- Keeps the wire of two coils off the steel in one slot of a motor's stator; 96,000 a year.
- Datum: the motor's axis and the middle of the core, which is 76.2 mm long.
- Slot: between parallel teeth 7.5 mm wide and 30° apart. It runs from 28 mm, measured along the tooth, to a round floor of 47.4 mm radius. Corner radius 0.8; the mouth to the bore is 2.5 mm wide.
- At each end of the core a plastic saddle continues the tooth, with straight sides for 2.5 mm before it rounds off.
- Wire: enamelled, 0.6 mm, laid through the mouth by a 1.5 mm needle; it presses on the liner's sides.
- A closing strip later slides in lengthwise behind the mouth and needs something insulating to lap.
- 460 V supply; winding up to 150 °C.

A constant section slid in from the end calls for a profile cut to length. PPSU stays stiff well above 150 °C and can be drawn thin.

The wall is 0.5 mm: every tenth more would come off the copper's room on both sides of the slot. The outside follows the slot exactly, with its rounded corners, so that the wire's pressure is backed by steel.

At the mouth the section turns inward behind each tooth tip. These lips reach 2.45 mm from the tooth's side and end level with the mouth's edge. They cover the steel there, yet leave the needle the full 2.5 mm, and they give the closing strip its lap.

The liner is 81.2 mm long and overhangs the core by 2.5 mm at each end. That covers the core's sharp edge and ends where the saddle begins to round. The wall stands 0.5 mm proud of the saddle's side there, so the turns bend over its inner edge. Left square, that edge can nick the enamel, so it is rounded to a radius of 0.3 mm, half the wire's thickness, at both ends. A heated plug presses the radius in after the cut, with the outside held in a die so that no bead keeps the liner from sliding in.

The model, in build123d:

```python
"""Slot liner."""

from math import cos, radians, sin
from build123d import *

STACK_L = 76.2
TEETH = 12
TOOTH_W = 7.5
TOOTH_ANGLE = 360 / TEETH
SLOT_IN = 28
SLOT_R = 0.8
SLOT_FLOOR, FLOOR_ARC = 47.4, 18  # radius and angle of the round floor
LINER_T, LINER_LIP, LINER_OVERHANG = 0.5, 2.45, 2.5
LINER_EDGE_R = 0.3  # half the wire's thickness


def polar(radius, angle):
    return radius * cos(radians(angle)), radius * sin(radians(angle))


def turned(point, angle):
    (x, y), (c, s) = point, polar(1, angle)
    return x * c - y * s, x * s + y * c


def corners_at(sketch, points):
    return [v for v in sketch.vertices() if any(abs(v.X - x) + abs(v.Y - y) < 0.01 for x, y in points)]


def rounded_outline(corners):
    """A closed outline of (x, y, radius) corners."""
    with BuildSketch() as outline:
        Polygon(*[(x, y) for x, y, _ in corners], align=None)
        for radius in sorted({r for _, _, r in corners if r}):
            fillet(corners_at(outline, [(x, y) for x, y, r in corners if r == radius]), radius)
    return outline.sketch


def from_tooth(along, across):
    """A point of the slot about the x axis, measured from the centre line of the tooth above it."""
    return turned((along, -across), TOOTH_ANGLE / 2)


def slot_side(inset):
    """A slot's corners as (x, y, radius), so far inside its wall: behind the tooth's tip, at its root, and the crown of the floor."""
    across, floor, (c, s) = TOOTH_W / 2 + inset, SLOT_FLOOR - inset, polar(1, (TOOTH_ANGLE - FLOOR_ARC) / 2)
    return [(*from_tooth(SLOT_IN + inset, across), SLOT_R - inset), (*from_tooth((floor - across * s) / c, across), SLOT_R - inset),
            (floor / cos(radians(FLOOR_ARC / 2)), 0, floor)]


def both_sides(side):
    """Corners that end on the x axis, followed by their mirror images."""
    return side + [(x, -y, r) for x, y, r in side[-2::-1]]


outer, inner = (both_sides([(*from_tooth(SLOT_IN + inset, TOOTH_W / 2 + LINER_LIP), 0), *slot_side(inset)]) for inset in (0, LINER_T))
with BuildPart() as liner:
    extrude(rounded_outline(outer + inner[::-1]), amount=STACK_L / 2 + LINER_OVERHANG, both=True)
    # the turns bend over the inner edge at each end; from its small corners the fillet runs on all along it
    fillet(liner.edges().filter_by(GeomType.CIRCLE).group_by(SortBy.RADIUS)[0], LINER_EDGE_R)

result = liner.part
```
